Please design the member inside the mower's left wall that carries the deck lift. Datum: x runs back from the front cross member's rear face, y inward from the wall's inside, z up from the line of the pivots.

Two pivot sleeves, 28 mm in diameter, stand out from the wall at x 40 and x 460 and must be held near their inner ends; the cranks on them start at y 77. The lift actuator's rear pin sits at x 326, y 43, z 52. It pushes back with up to 1,500 N, and the front pivot takes the same force forwards. The actuator's body comes down to z 32. A rib at x 138 brings up to 200 N m from the track beam. A battery cable runs along the top, with clip screws (M5) at x 78, 228 and 428, y 26. Below z 40 the gearbox starts at x 492. Wet and dirty; 500 a year.

Pivots and actuator pull against each other, so one member should tie them: 1,500 N with a 52 mm offset, or 78 N m. I bend an angle from 3 mm S235 and weld its upper leg to the wall, which makes an open-bottomed channel.

The upper leg is 70 mm wide, so the other leg stands at y 70 and holds the sleeves close to the cranks. That leg is 53 mm deep. The angle alone has a section modulus of about 2,300 mm³, which gives 34 MPa before the wall helps.

The top lies at z 25, under the actuator's body, and gives its bracket a flat seat. Two 28.4 mm holes let the sleeves through for welding. The rib can be welded to both legs from below. Three 5.5 mm holes take the clip screws. The rail is 482 mm long: it butts on the front member and stops 10 mm short of the gearbox. One bend and no tooling suit 500 a year.

The part in CadQuery (millimetres):

```python
"""Left lift rail, in the mower's coordinates: the brief's datum lies at (-368, -306, 316), with all three axes the same way."""

import cadquery as cq

WALL_Y = 310
WALL_T = 4
INNER_Y = WALL_Y - WALL_T
MEMBER_T = 3
MEMBER_X = -371
CLIP_D = 13
CLIP_LEG = 8.5
CLIP_HOLE = CLIP_D / 2 + CLIP_LEG
RAIL_CLIP_X = (-290, -140, 60)
RAIL_CLIP_Y = 295
PIVOT_X = (-328, 92)
PIVOT_Z = 316
RAIL_T, RAIL_X, RAIL_Y, RAIL_Z = 3, (MEMBER_X + MEMBER_T, 114), 236, (288, 341)
SLEEVE_D = 28

side = -1

bend_y = side * (RAIL_Y + 2 * RAIL_T)
bend_z = RAIL_Z[1] - 2 * RAIL_T
rail = (
    cq.Workplane("YZ", origin=(RAIL_X[0], 0, 0))
    .moveTo(side * RAIL_Y, RAIL_Z[0])
    .lineTo(side * RAIL_Y, bend_z)
    .tangentArcPoint((bend_y, RAIL_Z[1]), relative=False)
    .lineTo(side * INNER_Y, RAIL_Z[1])
    .lineTo(side * INNER_Y, RAIL_Z[1] - RAIL_T)
    .lineTo(bend_y, RAIL_Z[1] - RAIL_T)
    .tangentArcPoint((side * (RAIL_Y + RAIL_T), bend_z), relative=False)
    .lineTo(side * (RAIL_Y + RAIL_T), RAIL_Z[0])
    .close()
    .extrude(RAIL_X[1] - RAIL_X[0])
)

pivot_holes = (
    cq.Workplane("XZ", origin=(0, side * RAIL_Y, 0))
    .pushPoints([(x, PIVOT_Z) for x in PIVOT_X])
    .circle((SLEEVE_D + 0.4) / 2)
    .extrude(-side * RAIL_T)
)
clip_holes = (
    cq.Workplane("XY", origin=(0, 0, RAIL_Z[1]))
    .pushPoints([(x, side * (RAIL_CLIP_Y - CLIP_HOLE)) for x in RAIL_CLIP_X])
    .circle(5.5 / 2)
    .extrude(-RAIL_T)
)

result = rail.cut(pivot_holes).cut(clip_holes)
```
